We need 120 of these a year, two for each robot. The piece carries one side of the push handle at the tail of a crawler. Heights are from the wall the robot stands on, distances are behind its main axle.

It stands against the inner face of a side plate, 87 mm from the robot's middle. The plate is 8 mm thick and has 9 mm holes at 573 mm back, 246 and 268 mm high. A cross member lies just below, with its top at 231 mm.

The handle is a 22 mm steel tube across the robot, with its axis 660 mm back and 405 mm high. It has a 5.5 mm hole through it from front to back, 82 mm from the robot's middle, and is put on from behind.

Take 300 N at the tube in any direction in the plane of the plate, for steering and for lifting the tail. It lives outdoors, in salt spray.

Everything this piece joins lies in one plane, so it can be a flat profile. It is laser-cut from 10 mm 5052, which puts its middle on the tube's hole at 82 mm. Tumbling takes off the sharp edges that hands would meet.

The foot is 32 mm wide and starts 3 mm above the cross member. The arm slopes backwards and ends in a 24 mm wide upright. There the tube lies in an open hollow of 22.2 mm diameter, 8 mm deep, so the handle goes on from behind. An M5 thread through the upright takes the screw that passes through the tube.

Two M8 threads in the foot match the plate's holes, so no nuts are needed. In the worst direction, 300 N at the tube bends the arm's lower end with 300 N × 143 mm = 43 N m. The arm is 24 mm wide there and sees about 45 MPa. The screws, 22 mm apart, hold the piece with about 2.5 kN each.

The part in CadQuery (millimetres):

```python
"""Handle stay, drawn lying flat: x is the distance behind the main axle, y the height from the wall, z the thickness. HANDLE_Y and HANDLE_Z are the tube's x and y here."""

import cadquery as cq

STAY_T, STAY_BOLTS = 10, [(573, 246), (573, 268)]
STAY_LINE = [(557, 234, 5), (557, 290, 30), (633, 366, 30), (633, 440, 8), (657, 440, 8), (657, 356, 50), (589, 288, 20), (589, 234, 5)]
HANDLE_Y = 660
HANDLE_Z = 405
HANDLE_D = 22

stay = cq.Workplane("XY").polyline([(u, v) for u, v, _ in STAY_LINE]).close().extrude(STAY_T)
for u, v, radius in STAY_LINE:
    stay = stay.edges("|Z").edges(cq.selectors.NearestToPointSelector((u, v, STAY_T / 2))).fillet(radius)

handle = cq.Workplane("XY").center(HANDLE_Y, HANDLE_Z).circle((HANDLE_D + 0.2) / 2).extrude(STAY_T)
bolts = cq.Workplane("XY").pushPoints(STAY_BOLTS).circle(8 / 2).extrude(STAY_T)
cross_hole = cq.Workplane("YZ", origin=(HANDLE_Y, HANDLE_Z, STAY_T / 2)).circle(5 / 2).extrude(-30)

result = stay.cut(handle).cut(bolts).cut(cross_hole)
```
